The moving rod of an electric cylinder for motion seats. A nut block pushes it out; a turning screw reaches inside it. Lengths z run forward from its rear end.

- Nut block: M38 x 1.5 internal thread, 15 long, then a 40 mm pilot 4 deep. The rod seats on the pilot's floor, at z = 15.
- Front fitting: M34 x 1.5 male thread, 16 long, under a 39 mm collar that seats at z = 272.
- Guide bush: 40 mm bore, 25 long, lined with PTFE and run dry; a polyurethane wiper follows it.
- Inside: the 20 mm screw, steadied by an acetal bush 31.7 across that slides from z = 7 to 235.
- Load: 3,790 N peak, push or pull, at up to 500 mm/s.
- Dust, damp and spilled drinks reach the outside.
- Yearly need: 500.

Both surfaces are running surfaces: the outside in a dry bush, the inside around an acetal one. So I start from heavy C45 tube, drill it true, turn and thread both ends, then grind the outside and hone the bore.

The outside is ground to 39.92 mm. Hard chrome brings it to 39.96, a running fit in the 40 mm bush that also resists grit and damp. The bore is 32 mm, which gives the 31.7 mm bush 0.3 mm of play and leaves a 4 mm wall.

The weakest section is the relief behind the rear thread, 35.8 outside and 32 inside: 202 mm², or 19 MPa at 3,790 N.

The front socket is 21 deep, with a 3 mm relief behind its thread, so the 16 mm fitting seats on its collar and not on the bottom. The front edge tapers over 2 mm to pass the wiper without cutting it.

CAD program (OpenSCAD, mm):

```openscad
// Rod.

$fn = 96;

lead_in = 0.5;  // chamfer on the bore's rear edge
relief_w = 3;
relief_drop = 2.2;
rod_d = 40;
rod_bore = 32;
rod_l = 272;
rod_play = 0.08;  // chrome takes 0.04 of the play, which leaves f7
rod_thread = 38;
rod_thread_l = 15;
end_thread = 34;
end_socket_l = 21;

// Profiles as points [diameter, z], from the rear end to the front
rod_outside = [
    [rod_thread - 2, 0],
    [rod_thread, 1],
    [rod_thread, rod_thread_l - relief_w],
    [rod_thread - relief_drop, rod_thread_l - relief_w],
    [rod_thread - relief_drop, rod_thread_l],
    [rod_d - rod_play, rod_thread_l],
    [rod_d - rod_play, rod_l - 2],
    [rod_d - rod_play - 1.4, rod_l]
];
rod_inside = [
    [rod_bore + 2 * lead_in, 0],
    [rod_bore, lead_in],
    [rod_bore, rod_l - end_socket_l],
    [end_thread + 0.4, rod_l - end_socket_l],
    [end_thread + 0.4, rod_l - end_socket_l + relief_w],
    [end_thread, rod_l - end_socket_l + relief_w],
    [end_thread, rod_l]
];

// A turned tube between an outside and an inside profile
module turned(outside, inside) {
    rotate_extrude()
        polygon([
            for (p = outside) [p[0] / 2, p[1]],
            for (i = [len(inside) - 1 : -1 : 0]) [inside[i][0] / 2, inside[i][1]]
        ]);
}

turned(rod_outside, rod_inside);
```
